- Leads a small share of gas past a thermal flow chip, on top of a flow controller's block.
- Datum: the block's top face, midway between two 1.5 mm gas taps at x = ±8 mm. Round each tap an O-ring lies in a 6.4 mm recess in the block.
- M3 threads in the block at (±12, ±8.5) mm.
- The chip lies flush in the underside of a ceramic carrier, 28 x 12 x 1.5 mm with 2 mm corners. The carrier must roof a channel 1.5 mm wide and 0.2 mm deep from tap to tap.
- A flat plate above presses the carrier down and must not rest on this part first.
- Room: 17 mm toward -x, 13 mm to each side.
- 10 bar, clean dry gas including oxygen.
- Yearly need: 2,000.

The carrier has to be located, sealed and pressed down. A nest 1.4 mm deep, with 0.1 mm of play all round, locates it; as the carrier is 1.5 mm thick, it stands 0.1 mm proud and the plate above bears on it alone.

The channel is milled 0.2 mm into the nest's floor. Round it runs an oval groove 0.75 mm deep for a stock 16 x 1 mm O-ring, squeezed 25%. The groove's inner edge is 51.8 mm round and the ring's 50.3 mm, so the ring is stretched 3% and stays put.

The body is 32 x 24 x 5 mm, which leaves 2.85 mm under the groove. I mill it from 6061-T6 in two set-ups, because channel, groove and nest floor need accurate depths and a fine surface. The nest's corners are round, so an end mill can cut them.

The part in CadQuery (millimetres):

```python
"""Sensor body."""

import cadquery as cq

TAP_D = 1.5
TAP_PITCH = 16
SENSOR_L = 32
SENSOR_W = 24
SENSOR_H = 5
SENSOR_R = 2
SENSOR_SCREWS = [(x, y) for x in (-12, 12) for y in (-8.5, 8.5)]
TAPS = [(-TAP_PITCH / 2, 0), (TAP_PITCH / 2, 0)]
CHANNEL_DEEP = 0.2
OVAL_R = 3.9
THIN_GLAND = 0.75
THIN_GLAND_W = 1.5
CHIP = (28, 12)
NEST_DEEP = 1.4
NEST_PLAY = 0.1
PCB_HOLE = 3.2
CHIP_Z = SENSOR_H - NEST_DEEP


def sensor_plate(thickness):
    return (
        cq.Workplane("XY")
        .rect(SENSOR_L, SENSOR_W)
        .extrude(thickness)
        .edges("|Z")
        .fillet(SENSOR_R)
        .pushPoints(SENSOR_SCREWS)
        .circle(PCB_HOLE / 2)
        .cutThruAll()
    )


def chip_block(height, play=0):
    return (
        cq.Workplane("XY", origin=(0, 0, CHIP_Z))
        .rect(CHIP[0] + 2 * play, CHIP[1] + 2 * play)
        .extrude(height)
        .edges("|Z")
        .fillet(SENSOR_R + play)
    )


def floor_slot(width, depth):
    return (
        cq.Workplane("XY", origin=(0, 0, CHIP_Z))
        .slot2D(TAP_PITCH + width, width)
        .extrude(-depth)
    )


gland = floor_slot(2 * OVAL_R + THIN_GLAND_W, THIN_GLAND).cut(
    floor_slot(2 * OVAL_R - THIN_GLAND_W, THIN_GLAND)
)

result = (
    sensor_plate(SENSOR_H)
    .cut(chip_block(NEST_DEEP, NEST_PLAY))
    .cut(gland)
    .cut(floor_slot(TAP_D, CHANNEL_DEEP))
    .pushPoints(TAPS)
    .circle(TAP_D / 2)
    .cutThruAll()
)
```
